Inside a belt idler, this piece keeps the inner rings of two 6001 bearings 12 mm apart, matching a spacer of the same length and 24 mm bore between the outer rings. The rings have a 12 mm bore and are 17 mm across outside, and they stand still while the outer spacer turns. The 12 mm axle, with a 1 mm lead at its tip, is pushed through only after the bearings are closed in, so it must find this piece's bore without help; 200 a year, with only light end thrust.

A plain sleeve would drop off centre between the bearings and block the axle. I give this one a collar of 23.2 mm, which can drop only 0.4 mm inside the 24 mm outer spacer. That spacer is 27.8 mm across in the idler's 27.98 mm bore and can itself drop 0.09 mm, so this piece stays within 0.49 mm of the axis. The axle's 1 mm lead then picks up the 12.1 mm bore by itself.

The collar must not touch the turning parts beside it, so it stops 1.5 mm short of each end. The noses there are 15 mm across and bear on the 17 mm inner rings only. In service the axle centres the piece and the collar runs clear all round.

It is turned from free-cutting steel bar, and the ends are ground to 12 mm so that it matches the outer spacer and does not load the bearings sideways.

CAD program (CadQuery, mm):

```python
"""Inner spacer."""

import cadquery as cq

LEAD = 0.3  # lead-in at the mouths of holes
EDGE = 0.5  # chamfer of outer edges

IDLER_BEARING = (12, 28, 8, 17)  # 6001
IDLER_LIP_D = 24
BEARING_GAP = 12
AXLE_HEAD_D = 15
SPACER_BORE, SPACER_COLLAR_D, NOSE_L = IDLER_BEARING[0] + 0.1, IDLER_LIP_D - 0.8, 1.5

collar = (
    cq.Workplane("XY", origin=(0, 0, NOSE_L))
    .circle(SPACER_COLLAR_D / 2)
    .extrude(BEARING_GAP - 2 * NOSE_L)
    .faces(">Z")
    .edges()
    .chamfer(EDGE)
)

result = (
    cq.Workplane("XY")
    .circle(AXLE_HEAD_D / 2)
    .extrude(BEARING_GAP)
    .union(collar)
    .faces(">Z")
    .workplane()
    .hole(SPACER_BORE)
    .faces(">Z")
    .edges(cq.selectors.RadiusNthSelector(0))
    .chamfer(LEAD)
)
```
